- Carries the controller, radio, motor sockets and power switch of a 50 g quadcopter, where every gram counts.
- Datum: midway between the wing rotors, x aft, y to the right, in mm.
- Wing duct walls: outer radius 26.2 round (0, ±38).
- Ribs come down beside the board: at |y| = 10.0 for |x| under 3.4, at x = -26.0 in front and x = 19.5 behind.
- Posts for 1.4 mm screws: (-15.8, ±8.8) and (15, -8.8).
- Locating pegs, 1.4 mm: (15, 8.8) and (-4, -7.6).
- Battery header: 0.8 mm pins at (-20.85, 4) and (-20.85, 6).
- Two lamps: 0.5 mm square legs, 2.54 apart along x, centred on (-21.5, ±13.4).
- Radio aerial: a 0.5 mm wire, soldered in from below at (16.6, -5.4).
- Switch on top at (-4, 0), pressed with up to 10 N. A 1 mm rib crosses right under it.
- Dry use. 100,000 a year.

The ducts squeeze this board from both sides, so its outline is waisted. It is 30 mm wide in front, where the lamps stand, 19.6 mm at the waist and 24 mm behind, over a length of 43 mm. The waist clears the ribs by 0.2 mm on each side, and the flared ends win back area for parts. Corners are rounded to 1 mm, which suits a routing cutter.

It is FR4, etched, drilled and routed, 0.8 mm thick. The rib under the switch takes the finger's 10 N directly, so the board need not be stiff. With about 1,000 mm² of area it weighs 1,000 × 0.8 × 0.00185 = 1.5 g; the common 1.6 mm would double that.

Screw and peg holes are all 1.6 mm, 0.2 mm over the screws and pegs. The pegs place the board before any screw is driven. Header holes are 1.0 mm for 0.8 mm pins. Lamp holes are 0.9 mm, because a 0.5 mm square leg measures 0.71 mm across its corners.

The radio's aerial has a 0.6 mm hole at (16.6, -5.4), 0.1 mm over the wire. Without it the wire could only be soldered end-on to the underside, where a tug would break it off.

CAD program (CadQuery, mm):

```python
"""Flight board. ."""

import cadquery as cq

BUTTON_X = -4
BOARD_T = 0.8
BOARD = [(-25, 15), (-17, 15), (-7, 9.8), (6.5, 9.8), (10, 12), (18, 12)]
BOARD_SCREWS = [(-15.8, 8.8), (-15.8, -8.8), (15, -8.8)]
BOARD_PEGS = [(15, 8.8), (BUTTON_X, -7.6)]
BOARD_HOLE_D = 1.6
LAMPS = [(-21.5, -13.4), (-21.5, 13.4)]
LAMP_PITCH = 2.54
LAMP_HOLE_D = 0.9
AERIAL_PAD = (16.6, -5.4)
AERIAL_HOLE_D = 0.6  # the wire is soldered in from below
PACK_X = -3.25
CHARGER_X = -15.3
PLUG = (3, 4.8)
PLUG_Y = 5
PIN_PITCH = 2
PIN_HOLE_D = 1
PLUG_X = PACK_X + CHARGER_X - BOARD_T - PLUG[0] / 2


def both(half):
    """A whole outline, anticlockwise, from its +y half."""
    return [*[(x, -y) for x, y in half if y], *half[::-1]]


board = (
    cq.Workplane("XY")
    .polyline(both(BOARD))
    .close()
    .extrude(BOARD_T)
    .edges("|Z")
    .fillet(1)
    .faces(">Z")
    .workplane(origin=(0, 0, 0))
    .pushPoints(BOARD_SCREWS + BOARD_PEGS)
    .hole(BOARD_HOLE_D)
    .pushPoints([(PLUG_X, PLUG_Y + side * PIN_PITCH / 2) for side in (-1, 1)])
    .hole(PIN_HOLE_D)
    .pushPoints([(x + side * LAMP_PITCH / 2, y) for x, y in LAMPS for side in (-1, 1)])
    .hole(LAMP_HOLE_D)
    .pushPoints([AERIAL_PAD])
    .hole(AERIAL_HOLE_D)
)

result = board
```
